Your gear drives the hollow reducer that rolls a robot's forearm. Two other drive shafts pass through its centre, and it must also support the outer one.

Measure rearward from the back face of the reducer's input. That input has a 36 mm bore and six M4 threads on a 45 mm circle. The motor's pinion has 38 teeth of module 1.5, runs at 60 mm centres, and its teeth lie from 0 to 12 mm. A tube of 25 mm comes through from the front. On its 20 mm end sits a ball bearing, 32 mm outside and 7 mm wide, from 5 to 12 mm; its outer ring must be able to slide. The next gear's toothed disc starts at 19 mm, and screw heads need room before it; its 29 mm hub reaches forward to the bearing at 12 mm.

Peak torque is 7 N m, at up to 3,300 rpm in grease. Gear teeth can't be ground in our shop. 400 a year are needed.

At 60 mm centres a 38-tooth pinion calls for 42 teeth, 66 mm over the tips. The wheel is 12 mm thick, the same as the pinion's face. M4 heads 4 mm high then leave 3 mm to the next gear.

A 3 mm spigot of 35.96 mm centres the wheel in the reducer's input, and six clearance holes take the screws. From the rear, a bore of 32.01 mm and 7 mm depth lets the bearing ring slide. Beyond it the bore narrows to 29 mm: a shoulder for the ring, with 2 mm all round the 25 mm tube.

Tooth force is only 7 / 0.0315 = 222 N. Hardened and tempered 42CrMo4 bar is ample, and it allows the teeth to be hobbed last, with no later heat treatment to move them. The spigot and bearing bore are ground before that, so the teeth are cut true to both.

CAD program (CadQuery, mm):

```python
"""Roll wheel. z = 0 is its rear face, 12 mm behind the back face of the reducer's input; z rises forward, toward the reducer."""

import math
import cadquery as cq

SLIP = 0.04  # play of a pilot
SNUG = 0.01  # interference of a key or a small bearing, and play of a ring or hub that slides on
CLEARANCE = {3: 3.4, 4: 4.5, 5: 5.5, 6: 6.6, 8: 9, 10: 11, 12: 13.5, 16: 17.5, 20: 22, 24: 26}
WRIST_MODULE = 1.5
ROLL_TEETH = 42
BACKLASH = 0.08


def half_gap(module, teeth, r, backlash):
    """Degrees from the middle of a gap to its flank, at this radius."""
    pitch_r, pressure = module * teeth / 2, math.radians(20)
    roll = math.acos(min(pitch_r * math.cos(pressure) / r, 1))
    return math.degrees((math.pi * module / 2 + backlash) / (2 * pitch_r) - (math.tan(pressure) - pressure) + math.tan(roll) - roll)


def tooth_gap(module, teeth, height):
    """The gap that is centred on +x."""
    pitch_r = module * teeth / 2
    root, tip = pitch_r - 1.25 * module, pitch_r + 1.2 * module

    def flank(r, side):
        a = math.radians(side * half_gap(module, teeth, r, BACKLASH))
        return r * math.cos(a), r * math.sin(a)

    radii = [root + (tip - root) * k / 4 for k in range(5)]
    return (
        cq.Workplane("XY")
        .spline([flank(r, 1) for r in radii])
        .lineTo(*flank(tip, -1))
        .spline([flank(r, -1) for r in reversed(radii)])
        .close()
        .extrude(height)
    )


def tip_d(module, teeth):
    return module * (teeth + 2)


edge = 0.5
width, height = 12, 15  # of the toothed rim, and over the pilot
tip_r = tip_d(WRIST_MODULE, ROLL_TEETH) / 2
pilot_r = (36 - SLIP) / 2
seat_r = (32 + SNUG) / 2
bore_r = 29 / 2

outside = [
    (tip_r - edge, 0),
    (tip_r, edge),
    (tip_r, width - edge),
    (tip_r - edge, width),
    (pilot_r, width),
    (pilot_r, height - edge),
    (pilot_r - edge, height),
]
bore = [
    (seat_r + edge, 0),
    (seat_r, edge),
    (seat_r, 7),
    (bore_r + edge, 7),
    (bore_r, 7 + edge),
    (bore_r, height - edge),
    (bore_r + edge, height),
]
wheel = cq.Workplane("XZ").polyline(outside + bore[::-1]).close().revolve(360, (0, 0, 0), (0, 1, 0))

# screw holes
screw_holes = cq.Workplane("XY").polarArray(45 / 2, 0, 360, 6).circle(CLEARANCE[4] / 2).extrude(width)

# spur teeth; a tooth points along +x
gaps = (
    cq.Workplane("XY")
    .polarArray(0, 180 / ROLL_TEETH, 360, ROLL_TEETH)
    .eachpoint(tooth_gap(WRIST_MODULE, ROLL_TEETH, width).val())
)

result = wheel.cut(screw_holes).cut(gaps)
```
